Each of a quadcopter's four arms needs a foot that also takes the knocks at its tip. That makes 400 a year, and our printers can't run rubbery filament.

Measure from the motor's axis, x outward, z up from the arm's underside, in mm. The arm is 4 thick and 16.4 wide as far as x 6.5. From there its sides run toward a point at x 17.5, which is rounded with radius 2. Two M2 motor screws come up from below at (4.24, ±4.24). The motor's foot ends at x 6.3. Its spinning bell, 23 across, begins at z 7.6, and the propeller turns above z 15.

Screw heads elsewhere under the craft hang down 2 and must stay off the ground. A hard landing puts 70 N on one foot. The guard has to stay on in a crash.

The foot must be tough and soft, and it can't be printed here, so it is moulded in TPU; 400 a year share one mould.

A sole 4 mm thick keeps the 2 mm screw heads 2 mm off the ground. It stands on about 57 mm², so 70 N presses it with 1.2 MPa.

The pocket is 0.1 mm tighter than the arm's tip all round, and its roof rises toward the mouth as a lead-in. Grip alone might not survive a crash. So a lug, 1.2 mm thick, reaches inward beneath the arm, where the two motor screws clamp it.

Outside the bell a shield rises to z 10, with 0.8 mm of clearance, and takes blows from the front. It leans inward and stays well below the propeller.

The tall walls have 2 degrees of draft or more where the mould opens. A slide forms the pocket, and two pins form the screw holes.

CAD program (build123d, mm):

```python
"""Arm guard, about the motor's axis. It stands on z = 0, so the arm's underside lies at z = 4."""

from math import cos, radians, sin, tan
from build123d import *

BASE_T = 4
SOLE = 4  # the guards lift the base and the screw heads under it off the floor
DECK = SOLE + BASE_T
M2_HOLE = 2.2
HEAD_HALF = 8.2
HEAD_TO = 6.5
HEAD_TIP = 17.5
MOTOR_PCD = 12
BELL_D = 23
GUARD_FROM, GUARD_LIP, GUARD_H, BELL_GAP = 7.6, 1.4, SOLE + 10, 0.8
GUARD_WALLS = [(0, 0.3), (1.5, 1.9), (SOLE, 2.2), (GUARD_H, 1.4)]  # height, and how far it stands out from the arm's tip there
GUARD_DRAFT, SHIELD_LEAN, FOOT_CHAMFER = 2, 4.5, 1.5
GUARD_GRIP = 0.1  # its pocket is this much tighter than the arm
LUG_FROM = 1.2
LUG_HALF = 7.2
LUG_T = 1.2
UP = (Align.CENTER, Align.CENTER, Align.MIN)


def outline(corners, radius=0):
    """A polygon with rounded corners: (x, y), or (x, y, a radius of its own)."""
    with BuildSketch() as shape:
        Polygon(*[c[:2] for c in corners], align=None)
        for x, y, *own in corners:
            if r := own[0] if own else radius:
                fillet(shape.vertices().sort_by_distance((x, y, 0))[0], r)
    return shape.sketch


def turned(x, y, angle):
    a = radians(angle)
    return x * cos(a) - y * sin(a), x * sin(a) + y * cos(a)


MOTOR_SCREWS = [turned(MOTOR_PCD / 2, 0, 45 + 90 * k) for k in range(4)]
OUTER_SCREWS, INNER_SCREWS = ([(x, y) for x, y in MOTOR_SCREWS if way * x > 0] for way in (1, -1))


def guard_plan(grow, back=0):
    """The arm's tip, grown all round."""
    with BuildSketch() as plan:
        add(outline([(back, -HEAD_HALF, 0), (HEAD_TO, -HEAD_HALF, 3), (HEAD_TIP, 0, 2), (HEAD_TO, HEAD_HALF, 3), (back, HEAD_HALF, 0)]))
        offset(amount=grow, kind=Kind.INTERSECTION)
    return plan.sketch


def guard_pocket(back=0):
    """The room for the arm's tip; its roof rises toward the mouth, as a lead-in."""
    with BuildPart() as pocket:
        extrude(Plane.XY.offset(SOLE) * guard_plan(-GUARD_GRIP, back), 2 * BASE_T)
        split(bisect_by=Plane((GUARD_FROM, 0, DECK), z_dir=(tan(radians(GUARD_DRAFT / 2)), 0, 1)), keep=Keep.BOTTOM)
    return pocket.part


tip, lean, cuff = HEAD_TIP + GUARD_WALLS[2][1], tan(radians(GUARD_DRAFT)), DECK + GUARD_LIP
with BuildPart() as guard:
    loft([Plane.XY.offset(z) * guard_plan(wall) for z, wall in GUARD_WALLS], ruled=True)
    with BuildSketch(Plane.XZ):  # the foot, a low cuff, and behind it the shield that leans toward the bell
        Polygon((GUARD_FROM + (SOLE - FOOT_CHAMFER) * lean, FOOT_CHAMFER), (GUARD_FROM + FOOT_CHAMFER, 0),
                (tip + 1, 0), (tip + 1, DECK - 1), (tip - SHIELD_LEAN, GUARD_H), (GUARD_FROM + 3.4, GUARD_H),
                (GUARD_FROM + 2.2, cuff), (GUARD_FROM + (cuff - SOLE) * lean, cuff), (GUARD_FROM, SOLE), align=None)
    extrude(amount=tip, both=True, mode=Mode.INTERSECT)
    with Locations((0, 0, cuff)):
        Cone(BELL_D / 2 + BELL_GAP, BELL_D / 2 + BELL_GAP + GUARD_H * lean, GUARD_H, align=UP, mode=Mode.SUBTRACT)
    add(guard_pocket(), mode=Mode.SUBTRACT)
    with BuildSketch(Plane.XY.offset(SOLE)):  # the lug
        add(outline([(LUG_FROM, -LUG_HALF, 3), (GUARD_FROM + 1, -LUG_HALF, 0), (GUARD_FROM + 1, LUG_HALF, 0), (LUG_FROM, LUG_HALF, 3)]))
        with Locations(OUTER_SCREWS):
            Circle(M2_HOLE / 2, mode=Mode.SUBTRACT)
    extrude(amount=-LUG_T)

result = guard.part
```
